Turning a knob on the front of a ratchet housing must lift the pawl inside, and this shaft joins the two; the tool is made 50,000 times a year. Heights count from the housing's middle plane. The 1 mm walls have their outer faces at ±2.4 mm and holes of 3.1 mm. The pawl fills ±1.2 mm between them, and its 3.1 mm bore has a flat 1.25 mm from the centre. The knob has a 2.95 mm bore, 6 mm long, and starts at +2.5 mm. The shaft goes in from the front, through the pawl, and must then stay in place. Through the pawl it carries up to 440 N across its axis. Nothing may stand further than 9.5 mm from the middle plane.

At 3 mm diameter the load is small: 440 N in double shear is about 33 MPa where the flat leaves 6.7 mm². Cold-heading steel C10C is therefore enough. The shaft is formed with its flat and knurled where the knob is pressed on; only the clip's groove is turned. Then it is blackened.

The flat lies 1.2 mm from the axis and runs from the rear end up to +1.4 mm. It can so pass through the pawl from the front, and it stops at the front wall's inner face, where the shaft keeps its full round bearing.

Behind the rear wall a groove 0.65 mm wide and 2.3 mm in diameter takes a standard E-clip. Clip and knob each stand 0.1 mm off the walls, so the shaft turns freely but cannot come out. It ends at -4.2 mm behind and at +8.5 mm in front, level with the top of the knob and inside the 9.5 mm limit.

The model, in OpenSCAD:

```openscad
// Pawl shaft. Knurled into the knob; a flat turns the pawl.

$fn = 96;

PLAY = 0.1;
HOUSING_W = 4.8;
SHAFT_D = 3;
SHAFT_FLAT = 1.2;
PAWL_T = 2.4;
KNOB_H = 6;
KNOB_Z = HOUSING_W / 2 + PLAY;
CLIP_D = 2.3;
GROOVE_W = 0.65;
GROOVE_Z = -KNOB_Z;
SHAFT_END = GROOVE_Z - 1.7;
SHAFT_TOP = KNOB_Z + KNOB_H;
FLAT_TOP = PAWL_T / 2 + 0.2;

r = SHAFT_D / 2;
groove = GROOVE_Z - GROOVE_W;
eps = 0.01;

// Quarter arc, clockwise from the angle start
function quarter(centre, radius, start, steps = $fn / 4) = [
    for (i = [0 : steps])
        let (a = start - 90 * i / steps)
            centre + radius * [cos(a), sin(a)]
];

module shaft() {
    rotate_extrude()
        polygon(concat(
            [[0, SHAFT_TOP]],
            quarter([r - 1.2, SHAFT_TOP - 1.2], 1.2, 90),
            [
                [r, GROOVE_Z],
                [CLIP_D / 2, GROOVE_Z],
                [CLIP_D / 2, groove],
                [r, groove],
            ],
            quarter([r - 0.3, SHAFT_END + 0.3], 0.3, 0),
            [[0, SHAFT_END]]
        ));
}

module flat() {
    translate([-SHAFT_D / 2, -SHAFT_FLAT - 2, SHAFT_END - eps])
        cube([SHAFT_D, 2, FLAT_TOP - SHAFT_END + eps]);
}

// The flat just touches the rim of the end face, so a facet is turned to it, not a corner.
difference() {
    rotate([0, 0, 180 / $fn]) shaft();
    flat();
}
```
